A generator set needs one common M10 anchor, standing on steel plate, for three jobs. 

- Terminal board, two anchors: they carry an insulating board over the floor of the terminal box. Its 400 V studs hang 10.5 mm below the board and need at least 5.5 mm of air to the floor. The bolts reach 12.5 mm into the anchor.
- Battery hold-down, two anchors: each takes an M10 rod, which reaches 19 mm in. The battery's side is 10.5 mm from the anchor's centre line. The two batteries weigh 36 kg together, and the set is dragged over rough ground.
- Earthing, two anchors: a bolt clamps one or two 4 mm cable lugs on top and reaches up to 18.5 mm in. Each must conduct to its plate; one stands on a 512 mm round shell.
- The set works outdoors, under a canopy.
- Six per set, so 1,800 a year.

One plain post does all three jobs: 20 mm across, 25 mm high, tapped M10 right through. It is turned from S235 bar, which welds readily to the plates, and the weld also carries the earth current. Bare S235 rusts outdoors, so the post is painted together with its plate. Paint would clog the threads and insulate the earth lugs, so all six threads are masked first, and on the two earth posts the top face too; once the lugs are bolted down, grease keeps the bare steel round them from rusting. The other four tops need no contact, and are painted over.

The height comes from the board and the rods. Studs that hang 10.5 mm down keep 25 - 10.5 = 14.5 mm to the floor, well over the 5.5 needed. The battery rod, which goes deepest at 19 mm, still ends 6 mm above the plate. Even the shortest grip, 12.5 mm, is more than the thread's diameter.

The battery sets the diameter. With a radius of 10 mm the post clears the case by 0.5 mm, so the weld bead has to be left out on that side. Round the thread there are still 5 mm of wall, and the top gives the cable lugs a flat ring to lie on. On the round shell its foot gaps by only 0.2 mm.

The part in CadQuery (millimetres):

```python
"""Tapped post. Welding post, tapped M10."""

# Painted with its plate after welding, with the thread masked.
# On the earth posts the top face is masked too, and greased round the lugs once they are bolted down.

import cadquery as cq

TAPPED_POST_D = 20
TAPPED_POST_H = 25

d = TAPPED_POST_D
wall_t = (TAPPED_POST_D - 10) / 2
length = TAPPED_POST_H

result = cq.Workplane("XY").circle(d / 2).circle(d / 2 - wall_t).extrude(length)
```
